- Needed: the tread for a driven wheel of an indoor floor cleaning robot, 3,000 a year at two per robot.
- Datum: the rim's inner edge, measured outboard along the axle.
- Rim: aluminium, 100 mm across, from 0 to 32 mm. A screwed cover, 102 mm across, follows from 32 to 35 mm and must come off for repair.
- Rolling diameter: 110 mm.
- Nothing beyond 40 mm: a sensor looks down past the wheel.
- Load: up to 226 N on the wheel; drive torque 7 N m at peak.
- Runs on wet, smooth floors with mild detergent, turns on the spot, and must not leave marks.

Turning on the spot scrubs the tread sideways, so wear resistance matters as much as grip. I choose polyurethane, injection moulded as a plain ring and bonded to the rim. It must be a polyether type, which withstands water and mild detergent; polyester types slowly break down in water. It can be had in grades that don't mark floors.

The diameters leave 5 mm of thickness. The tread is 35 mm wide and ends level with the cover, inside the sensor's limit. Over the cover the bore steps out to 102.4 mm, with 0.2 mm of room, so the cover isn't bonded and still comes off.

The bond covers about 10,000 mm². At 7 N m it carries 7,000 / 50 / 10,000 = 0.014 MPa, so the ring needs no keys or grooves. Edges of 3.5 mm radius inboard and 3 mm outboard keep the tread from catching on joints in the floor.

The model, in CadQuery:

```python
"""Tyre, about the axle as z, which points outboard. The rim's inner edge, the datum, is at z = 10."""

import cadquery as cq

WHEEL_R = 55
WHEEL_W = 46
RIM_R = 50
RIM_Z = (10, 42)

result = (
    cq.Workplane("XZ")
    .moveTo(RIM_R, RIM_Z[0])
    .lineTo(WHEEL_R - 3.5, RIM_Z[0])
    .tangentArcPoint((3.5, 3.5))
    .lineTo(WHEEL_R, WHEEL_W - 1 - 3)
    .tangentArcPoint((-3, 3))
    .lineTo(RIM_R + 1.2, WHEEL_W - 1)
    .lineTo(RIM_R + 1.2, RIM_Z[1] - 0.2)
    .lineTo(RIM_R, RIM_Z[1] - 0.2)
    .close()
    .revolve(360, (0, 0, 0), (0, 1, 0))
)
```
